A small indoor robot has its battery in a box between floor and deck. This wall closes one side of the box and carries the inner ends of two suspension pivots. 120 a year.

Datum: top of the floor plate, middle of the wall's length.
- Deck underside 128 mm up. The wall ties floor and deck together with M3 screws at ±50, from below and above.
- Two pivot pins with 5.97 mm spigots, 5 long, at ±19 and 43.2 up. Each brings up to 720 N, up or down. Their collars bear on the outer face.
- The strapped battery lies 7 mm inside that outer face.
- End walls stand inside this one, from 86 to 92 either way; the motor mounts, which swing with the suspension, limit the length to ±94.
- Stick-on cable clips on the outer face, pads 10 wide: at 0 and ±83 from 95.5 to 103.5 up, at ±48 and ±83 from 11.5 to 19.5 up.
- Keep it light.

The wall is a flat piece with two accurate holes, so I laser cut it from 5052 plate and ream the pivot holes to 6 mm for the spigots. Bearing stress is about 720 / (6 × 5) = 24 MPa, so strength does not set the thickness. The edge threads do: 6 mm leaves 1.5 mm of metal each side of an M3 thread, and still clears the battery by 1 mm.

The plate is 184 × 128 mm, long enough to cover the end walls. Threads go 11 mm deep into the top and bottom edges at ±50, with the drill 1.5 mm further.

Two windows, 40 × 88 mm with 8 mm corners, take out about 110 g. They stop 7.5 mm short of the drilled holes. Between them stays a land 76 mm wide for both pivots, and the strips around them are where the cable clips stick.

The model, in build123d:

```python
"""Side wall."""

from build123d import *

PITCH = {2: 0.4, 2.5: 0.45, 3: 0.5, 4: 0.7, 5: 0.8}
DOWN = (Align.CENTER, Align.CENTER, Align.MAX)
FLOOR_Z, FLOOR_T = 29, 4
DECK_Z = 161
FLOOR_TOP = FLOOR_Z + FLOOR_T
WALL_T, WALL_TAP, WALL_SCREW = 6, 11, 50
CROSS_WALL_Y = 89
WHEEL_R = 76.2
AXLE_Z = WHEEL_R
PIVOT_Y = 19
PIVOT_SPIGOT = 6


def both(*points):
    """The points and their images across the y axis."""
    return list(dict.fromkeys((s * x, y) for x, y in points for s in (1, -1)))


def whole(half):
    """An outline from its right half."""
    right = [p for p in half if p[0]]
    return right + [(-x, y) for x, y in reversed(right)]


def all_round(quarter):
    """An outline from one quarter."""
    inner = [p for p in quarter if p[0] and p[1]]
    return whole(inner + [(x, -y) for x, y in reversed(inner)])


def outline(points, radius=0):
    """A face through the points, with rounded corners."""
    if sum(a[0] * b[1] - a[1] * b[0] for a, b in zip(points, points[1:] + points[:1])) < 0:
        points = points[::-1]
    with BuildSketch(mode=Mode.PRIVATE) as sketch:
        Polygon(*points, align=None)
        if radius:
            fillet(sketch.vertices(), radius)
    return sketch.sketch


def at(origin, z=(0, 0, 1), x=None):
    return Plane(origin, x_dir=x or ((1, 0, 0) if abs(z[0]) < 0.5 else (0, 1, 0)), z_dir=z).location


def holes(points, d):
    with Locations(*points):
        Hole(d / 2)


def blind_holes(places, d, depth):
    with Locations(*places):
        Cylinder(d / 2, depth, align=DOWN, mode=Mode.SUBTRACT)


def drilled_depth(m, thread):
    """The tap drill goes three pitches deeper than the thread."""
    return thread + 3 * PITCH[m]


def blind_taps(places, m, thread):
    blind_holes(places, m - PITCH[m], drilled_depth(m, thread))
    blind_holes(places, m, thread)


def windows(points, w, h, radius, depth):
    for place in points:
        extrude(Location(place) * outline(all_round([(w / 2, h / 2)]), radius), amount=depth, mode=Mode.SUBTRACT)


def edge_taps(x):
    """M3 holes in a wall's upper and lower edge. Walls are drawn with y as the height above the ground."""
    blind_taps([at((s * x, z, WALL_T / 2), (0, way, 0)) for s in (-1, 1) for z, way in ((DECK_Z, 1), (FLOOR_TOP, -1))], 3, WALL_TAP)


half = CROSS_WALL_Y + WALL_T / 2
with BuildPart() as wall:
    extrude(outline(whole([(half, FLOOR_TOP), (half, DECK_Z)]), 1), amount=WALL_T)
    windows(both((58, (FLOOR_TOP + DECK_Z) / 2)), 40, 88, 8, WALL_T)
    holes(both((PIVOT_Y, AXLE_Z)), PIVOT_SPIGOT)
    edge_taps(WALL_SCREW)

result = wall.part
```
